A patch panel ends each building cable on a row of eight punch-down contacts. This part holds the contacts and guides the wires. Datum: board top z = 0, middle of the row.

- Eight forked contacts in a row, 4 mm apart, each 3.3 mm wide, 0.4 mm thick and 9 mm high. Shoulders rest at z = 1.2; below them a root 1.18 mm wide over its barbs leads to a solder tail. They stand at 45 degrees to the wire, neighbouring pairs crosswise.
- Solid wires cross the row at right angles: 0.7 to 1.1 mm over the insulation. They must stay put without relying on the copper joint.
- An LSA-type tool pushes down with up to 100 N.
- Neighbours leave 17.2 mm each way along the row. The next row is 15.9 mm away, with a 6 mm cable between.
- A steel deck passes 15.2 mm above the board, and wires need room under it.
- V-0, easy to see in a dark cabinet; 960,000 a year.

The tool strikes this part for every wire, so toughness comes first: polycarbonate V0, white so that the slots show up. It is moulded in a two-plate tool with many cavities, every pocket open along the pull.

The body is 33.6 x 6.2 mm, which leaves 0.4 mm at each end and a 9.7 mm lane beside it for the cable. It is 11 mm high, so 4.2 mm remains for wires under the deck.

Each contact stands on the diagonal of a 2.8 mm square pocket, which leaves 1.2 mm of wall to the next at the floor and 1.0 mm at the top. A slot through the 1.2 mm floor grips its root and fixes the 45-degree angle.

The wire slot is 1 mm wide with its floor at 6 mm. Near each outer face a pair of ribs narrows it to 0.6 mm, up to 0.7 mm at the top with draft. They pinch even 0.7 mm insulation and take movement off the joint. A 45-degree mouth, 2.6 mm wide, guides the wire in.

CAD program (FreeCAD, mm):

```python
"""Terminal housing."""

import math

import FreeCAD as App
import Part
from FreeCAD import Vector

DRAFT = 0.6
WAYS = 8
ROOT_W = 1.1
FUNNEL = 0.2
STRIP_W = 6.2
STRIP_L = 33.6
STRIP_H = 11
WAY_PITCH = 4
CELL, CELL_FLOOR = 2.8, 1.2
WIRE_SLOT, WIRE_PINCH, WIRE_Z, WIRE_LEAD, PINCH_X, PINCH_R = 1, 0.6, 6, 1, 2.3, 0.3
FORK_T = 0.4
FORK_R = 0.2
EDGE_R = 0.3


def row(count, pitch):
    return [(i - (count - 1) / 2) * pitch for i in range(count)]


WAY_Y = row(WAYS, WAY_PITCH)
FORK_TURN = [45, 45, -45, -45] * 2  # neighbouring pairs stand crosswise, against crosstalk


def rounded(width, length, radius, z):
    x, y = width / 2, length / 2
    cx, cy = x - radius, y - radius
    up = Vector(0, 0, 1)
    return Part.Wire([
        Part.makeLine(Vector(x, -cy, z), Vector(x, cy, z)),
        Part.makeCircle(radius, Vector(cx, cy, z), up, 0, 90),
        Part.makeLine(Vector(cx, y, z), Vector(-cx, y, z)),
        Part.makeCircle(radius, Vector(-cx, cy, z), up, 90, 180),
        Part.makeLine(Vector(-x, cy, z), Vector(-x, -cy, z)),
        Part.makeCircle(radius, Vector(-cx, -cy, z), up, 180, 270),
        Part.makeLine(Vector(-cx, -y, z), Vector(cx, -y, z)),
        Part.makeCircle(radius, Vector(cx, -cy, z), up, 270, 360),
    ])


def hexagon(x, y, z, inradius):
    r = inradius / math.cos(math.pi / 6)
    points = [
        Vector(x + r * math.cos(i * math.pi / 3), y + r * math.sin(i * math.pi / 3), z)
        for i in range(6)
    ]
    return Part.makePolygon(points + points[:1])


def bar(profile, length):
    """Bar along X, centred, from a profile of (y, z) points."""
    points = [Vector(-length / 2, y, z) for y, z in profile]
    return Part.Face(Part.makePolygon(points + points[:1])).extrude(Vector(length, 0, 0))


def root_slot(thickness, top):
    """Slot for a contact's barbed root, down from a floor's top face, with a funnel."""
    t = thickness / 2
    return bar([
        (-t, 0), (t, 0), (t, top - FUNNEL), (t + FUNNEL, top),
        (-t - FUNNEL, top), (-t, top - FUNNEL),
    ], ROOT_W)


mouth = WIRE_PINCH / 2 + WIRE_LEAD
slope = math.tan(math.radians(DRAFT))

# a fork stands on each diagonal
cell_grow = (STRIP_H - CELL_FLOOR) * slope
cell = Part.makeLoft([
    rounded(CELL, CELL, FORK_R, CELL_FLOOR),
    rounded(CELL + 2 * cell_grow, CELL + 2 * cell_grow, FORK_R + cell_grow, STRIP_H),
], True, True)

# ribs pinch the insulation, up to above the fork
slot_grow = (STRIP_H - WIRE_Z) * slope
slot_top = WIRE_SLOT / 2 + slot_grow
wire_slot = bar([
    (-WIRE_SLOT / 2, WIRE_Z), (WIRE_SLOT / 2, WIRE_Z),
    (slot_top, STRIP_H), (-slot_top, STRIP_H),
], STRIP_W)
for x in row(2, 2 * PINCH_X):
    for y in row(2, WIRE_PINCH + 2 * PINCH_R):
        rib = Part.makeLoft([
            hexagon(x, y, WIRE_Z, PINCH_R),
            hexagon(x, y, STRIP_H, PINCH_R - slot_grow),
        ], True, True)
        wire_slot = wire_slot.cut(rib)

lead_in = bar([(0, STRIP_H - mouth), (mouth, STRIP_H), (-mouth, STRIP_H)], 2 * STRIP_W)

root = root_slot(FORK_T, CELL_FLOOR)

shrink = STRIP_H * slope
housing = Part.makeLoft([
    rounded(STRIP_W, STRIP_L, EDGE_R, 0),
    rounded(STRIP_W - 2 * shrink, STRIP_L - 2 * shrink, EDGE_R - shrink, STRIP_H),
], True, True)
for y, a in zip(WAY_Y, FORK_TURN):
    for tool in (cell, wire_slot, lead_in, root.rotated(Vector(0, 0, 0), Vector(0, 0, 1), a)):
        housing = housing.cut(tool.translated(Vector(0, y, 0)))

result = housing.removeSplitter()
Part.show(result)
```
